Two of these hold the gear motor of a walking toy, one against each side of its gearbox, and 60,000 are needed a year. From the output shaft's axis (y back, z up), the gearbox has two M3 holes at y ±8.75, z 20 and, on one side only, a boss 4 mm across and 2 mm high at z 11.25, while a 9 mm collar turns on the shaft inside the plate; a front plate and a bulkhead, each 3 mm thick, face it at y −12 and 12 with mortises 5 mm high at z 3.5 and 29, and the bulkhead has one more above them, 3.15 mm high at z 51. A 2.3 mm thread-cutting screw at y 5, z 26.5 brings about 8 N fore and aft from the leg guide, the bay floor's tenon heads need the corner behind y 10.8 and below z −9.5, and a battery box behind the bulkhead, its top at z 48.5, must not slide up when the toy is turned over.

I want one shape for both sides, so that a child can't mix them up. The hole for the boss is therefore cut in every plate, though only one uses it.

It is 3 mm plywood, laser-cut. The holes are 10 mm for the collar, 4.3 mm for the boss and 3.2 mm for the bolts. A 1.6 mm pilot is drilled for the guide screw; 8 N over about 2 mm of a 2.3 mm thread is under 2 MPa.

Slit tenons 5.1 mm high spring into the mortises front and back. The lower rear corner is cut away for the floor's tenons. At the top a horn rises and turns back as a 3 mm high keeper. It passes through the bulkhead and reaches 3 mm over the battery box, 1 mm above it, so the box needs no screw. The thinnest wood is 1.65 mm, between a bolt hole and the edge.

The model, in CadQuery:

```python
"""Motor plate, drawn flat from the output shaft's axis: x runs back and y up."""

import cadquery as cq

PLY = 3  # each lot of sheets is measured, and the joints are cut to that thickness
GRIP = 0.1  # a slit tenon is this much wider than its mortise; the kerf is set on a test joint for each lot
PLAY = 0.15  # room for the scatter of the sheet's thickness, in mortises and under heads
TENON = 5
SLIT, SLIT_ROOT = 0.25, 1.5  # the slit that lets a tenon spring, and how far it runs past the shoulder
HEAD_L = 1
LEAD_IN = 0.3
PILOT = 1.6
HEAD_END = PLY + PLAY + HEAD_L
MOUNT_Y = 8.75
MOUNT_Z = 20
PLATE_Y = 12  # half the room between figure plate and bulkhead
PLATE_BOTTOM = -11
PLATE_TOP = 46
TENON_Z = (3.5, 29)
COLLAR_HOLE, PEG_HOLE, BOLT_HOLE = 10, 4.3, 3.2
HORN_W, KEEPER_L, KEEPER_H, KEEPER_PLAY = 4, 3, 3, 1  # a keeper reaches through the bulkhead and over the battery holder
BAY_FRONT = PLATE_Y + PLY
BAY_BOTTOM = -12.5
GUIDE_Y, GUIDE_Z = 5, 26.5
MODULE = 0.5
SMALL_TEETH = 15
LARGE_TEETH = 30
GEAR_PIN_Z = MODULE * (SMALL_TEETH + LARGE_TEETH) / 2
HOLDER_L = 58
HOLDER_Z = BAY_BOTTOM + PLY + HOLDER_L / 2
KEEPER_Z = HOLDER_Z + HOLDER_L / 2 + KEEPER_PLAY
SIDES = (1, -1)


def tenon(width):
    """A tenon one ply long that points to +x from its shoulder, with a lead-in."""
    half = (width + GRIP) / 2
    return (
        cq.Workplane("XY")
        .polyline([(0, -half), (PLY - LEAD_IN, -half), (PLY, LEAD_IN - half), (PLY, half - LEAD_IN), (PLY - LEAD_IN, half), (0, half)])
        .close()
        .extrude(PLY)
    )


def both_edges(x, *heights):
    """Points on the left and right of the plate."""
    return [(side * x, z) for side in SIDES for z in heights]


keeper, top = BAY_FRONT + KEEPER_L, KEEPER_Z + KEEPER_H
horn = (
    cq.Workplane("XY")
    .polyline([(PLATE_Y - HORN_W, PLATE_TOP), (PLATE_Y, PLATE_TOP), (PLATE_Y, KEEPER_Z), (keeper, KEEPER_Z),
               (keeper, top), (PLATE_Y - HORN_W, top)])
    .close()
    .extrude(PLY)
    .edges("|Z and (>X or >Y)")
    .fillet(KEEPER_PLAY)
)

part = (
    cq.Workplane("XY")
    .moveTo(-PLATE_Y, PLATE_BOTTOM)
    .rect(2 * PLATE_Y, PLATE_TOP - PLATE_BOTTOM, centered=False)
    .extrude(PLY)
    .union(horn)
)
for z in TENON_Z:
    right = tenon(TENON).translate((PLATE_Y, z, 0))
    part = part.union(right).union(right.mirror("YZ"))

floor_x = BAY_FRONT - HEAD_END - LEAD_IN
slit_l = SLIT_ROOT + HEAD_END
part = (
    part
    .moveTo(floor_x, PLATE_BOTTOM)
    .rect(PLATE_Y - floor_x, BAY_BOTTOM + PLY + LEAD_IN - PLATE_BOTTOM, centered=False)
    .cutBlind(PLY)  # room for the floor's tenon
    .pushPoints(both_edges(PLATE_Y - SLIT_ROOT + slit_l / 2, *TENON_Z))
    .rect(slit_l, SLIT)
    .cutBlind(PLY)
    .pushPoints([(0, 0)])
    .circle(COLLAR_HOLE / 2)
    .cutBlind(PLY)
    .pushPoints([(0, GEAR_PIN_Z)])
    .circle(PEG_HOLE / 2)
    .cutBlind(PLY)  # TT locating boss
    .pushPoints(both_edges(MOUNT_Y, MOUNT_Z))
    .circle(BOLT_HOLE / 2)
    .cutBlind(PLY)  # TT mounting holes
    .pushPoints([(GUIDE_Y, GUIDE_Z)])
    .circle(PILOT / 2)
    .cutBlind(PLY)
)

result = part
```
